In the welded frame of a low warehouse vehicle, short posts hold a top rail over the floor plate; four of this kind go into each vehicle, 600 a year. The faces to be joined are 144 apart, and the rail is 30 wide. Depending on its place, a post may also take the butt end of a 30 square cross member at its foot, or an 8 thick bearing plate that lies flat against its inner side. It carries up to 700 N from the payload, indoors.

This is a short column with little load, so what matters is how easily it welds to its neighbours. Square tube of S235, 30 × 30 × 3, offers a flat face to the cross member or the bearing plate, and matches the rail's width. Round tube would touch the bearing plate along a line only.

Strength isn't the limit: 700 N over about 308 mm² is 2.3 MPa. The 3 mm wall is there for welding to thicker plate without burning through.

The post is sawn square to 144 and has no holes, so any piece fits any of the four places, either way up. It is powder coated with the finished frame.

The model, in FreeCAD:

```python
"""Upright, drawn lying down: its length runs along x, and the origin is at its middle."""

import FreeCAD as App
import Part
from FreeCAD import Vector

HEIGHT = 212
SKIRT_Z = 28
DECK_T = 5
DECK_Z = HEIGHT - DECK_T
TUBE, TUBE_WALL, TUBE_R = 30, 3, 4.5
FLOOR_T = 5
FLOOR_Z = SKIRT_Z + FLOOR_T
UPRIGHT_L = DECK_Z - TUBE - FLOOR_Z


def rounded_bar(length, size, radius):
    """A square bar along x, centred on the origin, with its four long edges rounded."""
    bar = Part.makeBox(length, size, size, Vector(-length / 2, -size / 2, -size / 2))
    long_edges = [e for e in bar.Edges if abs(e.CenterOfMass.x) < 1e-6]
    return bar.makeFillet(radius, long_edges)


length = UPRIGHT_L

outside = rounded_bar(length, TUBE, TUBE_R)
inside = rounded_bar(length, TUBE - 2 * TUBE_WALL, TUBE_R - TUBE_WALL)
tube = outside.cut(inside)

result = tube
Part.show(result)
```
